I need the upright shaft that carries one rotor of a small quadcopter. There are four per craft, so 800,000 a year. Heights are along the shaft from the arm's top face, up positive, in mm.

It runs in two bushes of 1.54 bore: one from −3.1 to −0.1, the other from −11.8 to −8.8. Between them sits a plastic gear, bore 1.48, whose upper end must stand at −3.62. Above the top bush goes a plastic rotor hub with a blind 1.38 bore; its foot must stand at −0.02 and its bore ends at 2.6. Gear and hub must not slip. The shaft goes up through the top bush with the gear already on, and the hub follows from above.

At full throttle it turns at 7,000 rpm, passes 5.6 mN m and is pulled up with 0.55 N. Total end float should be 0.1. It gets no seal and may meet damp grass.

Strength is no problem: 5.6 N mm in the thinnest section, 1.4 mm, gives 16 x 5.6 / (π x 1.4³) = 10 MPa. What matters is where gear and hub end up, and 800,000 pieces a year with no gauging.

So the shaft sets both heights itself. A collar, 2.6 mm across and 0.5 mm thick, stops the gear at −3.62. Its upper face, at −3.12, runs under the top bush and takes the rotor's pull. The hub is pressed down until its bore meets the tip at 2.6. Collar and hub then hold the bush between them with 0.1 mm of float.

The body is 1.5 mm. Above the bush it steps down to 1.4 mm, because the knurl for the hub stands 0.1 mm over that and must still pass the 1.54 mm bore. Both ends are pointed to lead in.

Stainless 304 wire resists damp, and cold heading forms collar, step and points without chips. The knurls are rolled afterwards.

CAD program (build123d, mm):

```python
"""Rotor shaft."""

import math
from build123d import *

ADD = Mode.ADD
SHAFT_D = 1.5
SHAFT_END_D = 1.4
SHAFT_SPAN = (-11.8, 2.6)
SHAFT_COLLAR = (2.6, 0.5)
BUSH_FLANGE = (4, 0.5)
UPPER_BUSH, LOWER_BUSH = -2.6, -9.3  # where the flanges bear


def outline(corners, inset=0.0, plane=Plane.XY):
    """A polygon with rounded corners, set in by inset."""
    spots = [Vector(c[0], c[1]) for c in corners]
    way = math.copysign(1, sum(a.cross(b).Z for a, b in zip(spots, spots[1:] + spots[:1])))
    turns = []
    for k, corner in enumerate(corners):
        into, out = (spots[k] - spots[k - 1]).normalized(), (spots[(k + 1) % len(spots)] - spots[k]).normalized()
        bend, mean = math.atan2(into.cross(out).Z, into.dot(out)), (into + out).normalized()
        tip = spots[k] + Vector(-mean.Y, mean.X) * (way * inset / math.cos(bend / 2))
        r = max(corner[2] - inset * math.copysign(1, bend * way), 0.15) if corner[2:] and corner[2] else 0
        turns.append((tip - into * r * math.tan(abs(bend) / 2), into, tip + out * r * math.tan(abs(bend) / 2)))
    edges = []
    for (start, into, end), after in zip(turns, turns[1:] + turns[:1]):
        if (end - start).length > 1e-6:
            edges.append(Edge.make_tangent_arc(start, into, end))
        edges.append(Edge.make_line(end, after[0]))
    return plane * Face(Wire(edges))


def spun(profile, at=Plane.XY, mode=ADD):
    """A profile (r, z), revolved about the z of a plane, or about the upright through a point."""
    at = at if isinstance(at, Plane) else Plane((*at, 0))
    revolve(at * outline(profile, plane=Plane.XZ), Axis(at.origin, at.z_dir), mode=mode)


SHAFT_SHOULDER = UPPER_BUSH - BUSH_FLANGE[1] - 0.02
CROWN_HUB = (LOWER_BUSH + BUSH_FLANGE[1] + 0.3, SHAFT_SHOULDER - SHAFT_COLLAR[1])


def shaft_profile():
    """The hub's end is thinner, so that its knurl passes through the upper bush."""
    (z0, z1), r, end, collar = SHAFT_SPAN, SHAFT_D / 2, SHAFT_END_D / 2, SHAFT_COLLAR[0] / 2
    return [(0, z0), (r - 0.2, z0), (r, z0 + 0.3), (r, CROWN_HUB[1]), (collar, CROWN_HUB[1]), (collar, SHAFT_SHOULDER), (r, SHAFT_SHOULDER),
            (r, 0), (end, 0.15), (end, z1 - 0.3), (end - 0.2, z1), (0, z1)]


with BuildPart() as shaft:  # drawn plain: the knurls, 0.1 over the diameter, lie within -8.5 to -3.62 under the gear and within 0.3 to 2.3 under the hub
    spun(shaft_profile())

result = shaft.part
```
